A dust bin is lifted from below against the flat steel underside of a filter housing, and the joint between them must hold a vacuum. The housing has a round opening of 380 mm. The bin's upright rim is a flat ring, 409 mm inside and 422 mm outside, and stops 7 mm below the housing when the bin is up. It may sit a few millimetres off centre. Suction reaches 250 mbar and can then press the bin upward with about 3 kN. The joint opens each time the bin is emptied, in fine concrete dust. Design the seal; 100 are needed a year.

The hand lever should close the joint with little force, so the rim bends a lip and squeezes nothing. The seal is a ring of solid NBR rubber, 60 Shore A: a 4 mm base on the housing and, below it, a 2 mm lip that slopes down and outward. Over the rim's outer edge the free lip hangs 10 mm below the housing; in the 7 mm gap the rim lifts it by 3 mm, which takes up an uneven rim. With a modulus of about 4 MPa, this takes some 10 N round the whole rim.

The ring runs from 390 to 440 mm in diameter, and its lip from 396 to 434 mm. That leaves 6.5 mm of lip inside the rim and 6 mm outside it, so a bin that sits off centre still closes on the lip: at 4 mm off centre, the rim lifts it by 1.8 mm or more all round. The inner edge stays 5 mm clear of the housing's opening.

Suction helps the joint, since the outside air presses the lip onto the rim. It also pulls the bin upward, however, and the bin is only lifted from below, so it rises until the seal stops it. A plain ring of soft foam can't: 3 kN on the rim's 8,500 mm² puts 0.35 MPa on the foam and flattens it. Once such foam has set by 3 mm, it no longer meets the rim when the lever closes, and the joint leaks before suction can help.

The solid ring is therefore its own stop. After about 1 mm of rise the rim has laid the lip flat against the base, and it rests on 6 mm of solid rubber. At 0.35 MPa this gives by about 9%, or 0.5 mm. The lip bends by 4 mm in all at the rim's outer edge, so it would have to keep three quarters of that as a lasting set before it lost touch with a centred rim.

The ring remains a wearing part, glued to the housing, where dust does not settle on the lip's face. Unlike a flat ring cut from sheet, it needs a mould. For 100 a year it is compression moulded in one piece, and the soft lip strips off the core that forms the gap above it.

The model, in build123d:

```python
"""Bin gasket."""

from build123d import *

BIN_D = 412
HOUSING_Z = 10  # the housing's underside, to which the base is glued
BASE_T, LIP_T, HANG = 4, 2, 12  # thickness of base and lip; how far the free lip hangs below the housing


def outline(points, plane=Plane.XY):
    """A sketch through (x, y) or (x, y, corner radius)."""
    with BuildSketch(plane) as sketch:
        Polygon(*[p[:2] for p in points], align=None)
        for x, y, *radius in points:
            if radius and radius[0]:
                fillet(sketch.vertices().sort_by_distance((x, y, 0))[0], radius[0])
    return sketch.sketch


def turned(profile, place=Location(), mode=Mode.ADD):
    """Revolves (diameter, z) or (diameter, z, chamfer) about z."""
    points, corner = [], [Vector(p[0] / 2, p[1]) for p in profile]
    for k, (d, z, *bevel) in enumerate(profile):
        near = (corner[k - 1], corner[(k + 1) % len(corner)]) if bevel else ()
        points += [tuple(corner[k] + (n - corner[k]).normalized() * bevel[0])[:2] for n in near] or [(d / 2, z)]
    revolve(place * outline(points, Plane.XZ), Axis(place), mode=mode)


with BuildPart() as gasket:  # drawn free; suction lays the lip flat on the base, and there the rim stops
    bore, root, tip, rim = BIN_D - 22, BIN_D - 16, BIN_D + 22, BIN_D + 28
    base, low = HOUSING_Z - BASE_T, HOUSING_Z - HANG
    turned([(bore, base - LIP_T), (root, base - LIP_T), (tip, low), (tip, low + LIP_T), (root, base, 1), (rim, base), (rim, HOUSING_Z), (bore, HOUSING_Z)])

result = gasket.part
```
